A microscope stage runs front to back on two rows of 3 mm steel balls between aluminium plates, and each ball needs four hard, straight tracks, two in each of the facing grooves. Every track lies in one inside corner of a groove 3.22 mm high and 1.11 mm deep, between two pins whose faces are 141 mm apart; the balls' centres lie at the groove's mid-height, 1.61 mm from its floor, they touch the track at 45°, and nothing may stand out of the groove, as the plates pass 1 mm apart. The most loaded ball is estimated to press on a track with 13 N / cos 45° = 18 N under the specimen load, and with about twice that when a knob is forced against a stop. Eight go into each stage, 8,000 a year, indoors at 0 to 40 °C.

By Hertz's formula, 36 N from a 3 mm ball on flat steel gives (6 × 36 × 115,000² / (π³ × 1.5²))^(1/3), about 3,400 MPa, near the limit of hard wire and to be tested. Aluminium would dent, so the track is spring steel. I buy it as drawn profile, already hardened and straightened, and only cut it to length.

The section is a right-angled triangle. Its two legs lie on the groove's floor and side, and its long face is the track at 45°. From the corner to the track is 1.61 × √2 − 1.5 = 0.78 mm, which makes the legs 1.1 mm. The ball then touches the middle of the face, and the wire ends just inside the 1.11 mm deep groove.

The right-angled corner is cut off by 0.2 mm along each leg. This keeps it off a small cutter radius in the groove and leaves room for adhesive. The length is 141 mm, so the pins stop the wire from creeping.

The model, in build123d:

```python
"""Y race wire. Drawn spring wire, sold hardened, tempered and straightened."""

from build123d import *

DEPTH = 155
PIN_D = 2
WIRE_LEG = 1.1
WIRE_HEEL = 0.2
WIRE_SECTION = [(-WIRE_HEEL, 0), (-WIRE_LEG, 0), (0, -WIRE_LEG), (0, -WIRE_HEEL)]  # from the groove's corner
Y_GROOVE_L = DEPTH - 12
Y_WIRE_L = Y_GROOVE_L - PIN_D
length = Y_WIRE_L

with BuildPart() as wire:
    with BuildSketch(Plane.YZ):
        Polygon(*WIRE_SECTION, align=None)
    extrude(amount=length / 2, both=True)

result = wire.part
```
